An outdoor robot of 50 kg has two upright frame walls, each carrying one drive gearmotor; 120 walls are needed a year. Positions are x aft and z up from the drive axle, in mm. The gearmotor sits on the inner face with a 44 mm pilot on the axle and M8 threads at x −28 and 40, z −14 and 45.

Steel members butt against the same face: a tube at x −62 to −42, z −25 to 35; square tubes at x −62 to −37 and 180 to 205, both z 77 to 102; and 3 mm sheets at x 76 to 79 and 181 to 184, z −22 to 32. A cover crosses the front at x −63.5. Kerbs put 750 N on the wheel, 87 mm outside the mounting face, and drive torque reaches 31 N m. The ground is at z −118; 60 mm above it must stay clear.

The wall must join steel members and hold a gearmotor flat, so I laser-cut it from 5 mm S235 and weld it. It has no bends or countersinks, so one shape serves both sides.

The kerb load gives 750 × 0.087 = 65 N m. Across screw rows 59 mm apart that is 1.1 kN, shared by two M8 screws. The pilot hole is 44.3 mm and the screw holes are 9 mm.

The lower edge runs at z −25, which would leave under 3 mm below the pilot hole. A lobe of 33 mm radius round the axle makes that 11 mm and still leaves 85 mm above the ground. The plate reaches 4 mm above the square tubes and 4 mm behind the rear one, which gives the fillet welds a ledge. Its front edge stops at x −62, flush with the tubes and 1.5 mm short of the cover. A window of 66 × 76 mm with 12 mm corners takes out 0.19 kg.

The model, in FreeCAD:

```python
"""Motor plate. A wall of the chassis, drawn flat about the axle, with x aft and y up.

The constants that end in _Z, and the window's z, count from the ground, 118 below the axle.
"""

import FreeCAD as App
import Part
from FreeCAD import Vector

SIDES = (-1, 1)  # front, rear
CLEAR = {3: 3.4, 4: 4.5, 5: 5.5, 6: 6.6, 8: 9}  # ISO 273 clearance holes
TUBE = 25
CHASSIS_Z = 93
FRONT_TUBE_X = -49.5
REAR_TUBE_X = 192.5
MID_Z = 220
PLATE_T = 5
MOTOR_PLATE_WINDOW, MOTOR_PLATE_LOBE_R = (127, 160, 66, 76), 33  # x, z, length, height
BATTERY = (98, 151, 95)
BATTERY_X = 130
BATTERY_PLAY = 2
BAY_T, BAY_TOP_Z = 3, 150  # thickness and top of the two sheets that butt against the wall
AXLE_Z = 118
SNOUT_D = 44
MOTOR_BOLTS = [(-28, -14), (-28, 45), (40, -14), (40, 45)]  # x, z from the output axis
FRONT_X, MID_END_X = FRONT_TUBE_X - TUBE / 2, REAR_TUBE_X + TUBE / 2
BAY_X = tuple(BATTERY_X + side * (BATTERY[0] / 2 + BATTERY_PLAY + BAY_T) for side in SIDES)  # outside faces


def round_corners(shape, radius):
    """Fillet the upright edges of a flat prism."""
    return shape.makeFillet(radius, [e for e in shape.Edges if e.BoundBox.ZLength > PLATE_T / 2])


low, high = CHASSIS_Z - AXLE_Z, MID_Z - AXLE_Z
x, z, length, height = MOTOR_PLATE_WINDOW
points = [(FRONT_X, low), (BAY_X[1] + 2, low), (BAY_X[1] + 2, BAY_TOP_Z - AXLE_Z), (MID_END_X + 4, high - 1.4 * TUBE),
          (MID_END_X + 4, high + 4), (FRONT_X, high + 4)]
outline = Part.makePolygon([Vector(px, py, 0) for px, py in points + points[:1]])
plate = round_corners(Part.Face(outline).extrude(Vector(0, 0, PLATE_T)), 2)
plate = plate.fuse(Part.makeCylinder(MOTOR_PLATE_LOBE_R, PLATE_T)).removeSplitter()

cuts = [Part.makeCylinder((SNOUT_D + 0.3) / 2, PLATE_T)]
for bolt_x, bolt_y in MOTOR_BOLTS:
    cuts.append(Part.makeCylinder(CLEAR[8] / 2, PLATE_T, Vector(bolt_x, bolt_y, 0)))
window = Part.makeBox(length, height, PLATE_T, Vector(x - length / 2, z - AXLE_Z - height / 2, 0))
cuts.append(round_corners(window, 12))

result = plate.cut(cuts)
Part.show(result)
```
